The cylinder that lifts the crawler's digging head pushes backward on a flat cross plate with 20 kN. On its own that plate bends too much, so it needs a stiffener behind it.

The cross plate is upright, 10 mm thick and 170 mm high, and is welded between two side plates 260 mm apart. The cylinder's two lugs are welded to its front, centred 18 mm each side of the middle. The line of thrust is 62 mm above the cross plate's lower edge. Weld beads run up both corners where the cross plate meets the side plates.

Behind the cross plate there is 100 mm of free depth. Hoses pass 35 mm above the line of thrust. The space floods with dirty water. Forty a year.

The thrust bends the cross plate across its weak direction. Each lug carries 10 kN at 112 mm from a side plate, so the moment is 1.12 kN m. The 170 × 10 mm plate alone would see 1.12 × 10⁶/2,833 = 395 MPa, about twice the yield of 304.

A flat rib set on edge to the load cures that. Laser-cut from 10 mm stainless 304 and 70 mm deep, it has a section modulus of 10 × 70²/6 = 8,167 mm³. It sees 137 MPa even if it carries everything alone. It lies level with the thrust, so the push goes straight into it.

It is 260 mm long, to be welded to both side plates as well as to the cross plate. The two front corners are cut off by 8 mm to clear the weld beads already there.

CAD program (FreeCAD, mm):

```python
"""Beam rib."""

import FreeCAD as App
import Part
from FreeCAD import Vector

PLATE_X = 130
PLATE_T = 10
RIB_W = 70


def make_beam_rib():
    points = [(-PLATE_X, -RIB_W), (PLATE_X, -RIB_W), (PLATE_X, -8), (PLATE_X - 8, 0), (8 - PLATE_X, 0), (-PLATE_X, -8)]
    outline = Part.makePolygon([Vector(x, y, 0) for x, y in points + points[:1]])
    return Part.Face(outline).extrude(Vector(0, 0, PLATE_T))


result = make_beam_rib()
Part.show(result)
```
